A circularly polarised video antenna for 5.8 GHz has three equal loops round a coaxial lead, 120 degrees apart, each in a plane tilted 45 degrees. Design one loop.

- Electrical length: one wavelength, 51.7 mm, counted from the lead's centre out and back.
- One end is soldered to the lead's shield, 1.1 mm from the centre.
- The other end is soldered to a bead on the core, 2 mm from the centre.
- The first leg runs straight out, square to the lead. A housing ring limits it to 14.6 mm from the axis.
- It must hold its shape by itself through hard landings, inside a closed housing.
- All loops must be the same; 4,500 a year.

The loop is a slice of a circle: out along one leg, round an arc and back along the other. With a radius of 13.7 mm and 105 degrees between the legs, the wire is 47.9 mm long. Adding the 1.1 and 2 mm inside the solder joints gives 51 mm, within 2% of the wavelength. The finished antenna's tuning is still to be measured.

The wire is 0.8 mm copper, which solders easily and conducts well. Its outer edge reaches 14.1 mm, so it passes the housing ring with half a millimetre to spare.

Both outer corners have a 1.5 mm radius, nearly twice the wire's thickness, so the wire bends without a kink. All bends lie in one plane. A wire bender then repeats the shape from a short list of lengths and angles, and the tilt is set when the loop is soldered.

The part in build123d (millimetres):

```python
"""Antenna lobe."""

import math
from build123d import *

SHIELD_D = 2.2
LOBE_WIRE = 0.8
LOBE_R = 13.7
LOBE_ARC = 105
LOBE_CORNER = 1.5
FEED_R = 2


def polar(r, degrees):
    return Vector(r, 0).rotate(Axis.Z, degrees)


LOBE_OFF = math.degrees(math.asin(LOBE_CORNER / (LOBE_R - LOBE_CORNER)))  # what each corner takes of the arc
LOBE_LEG = (LOBE_R - LOBE_CORNER) * math.cos(math.radians(LOBE_OFF))

with BuildPart() as lobe:
    with BuildLine() as path:
        leg = Line((SHIELD_D / 2, 0), (LOBE_LEG, 0))
        corner = JernArc(leg @ 1, leg % 1, LOBE_CORNER, 90 + LOBE_OFF)
        rim = JernArc(corner @ 1, corner % 1, LOBE_R, LOBE_ARC - 2 * LOBE_OFF)
        corner = JernArc(rim @ 1, rim % 1, LOBE_CORNER, 90 + LOBE_OFF)
        Line(corner @ 1, polar(FEED_R, LOBE_ARC))
    with BuildSketch(Plane.YZ.offset(SHIELD_D / 2)):
        Circle(LOBE_WIRE / 2)
    sweep(path=path.line)

result = lobe.part
```
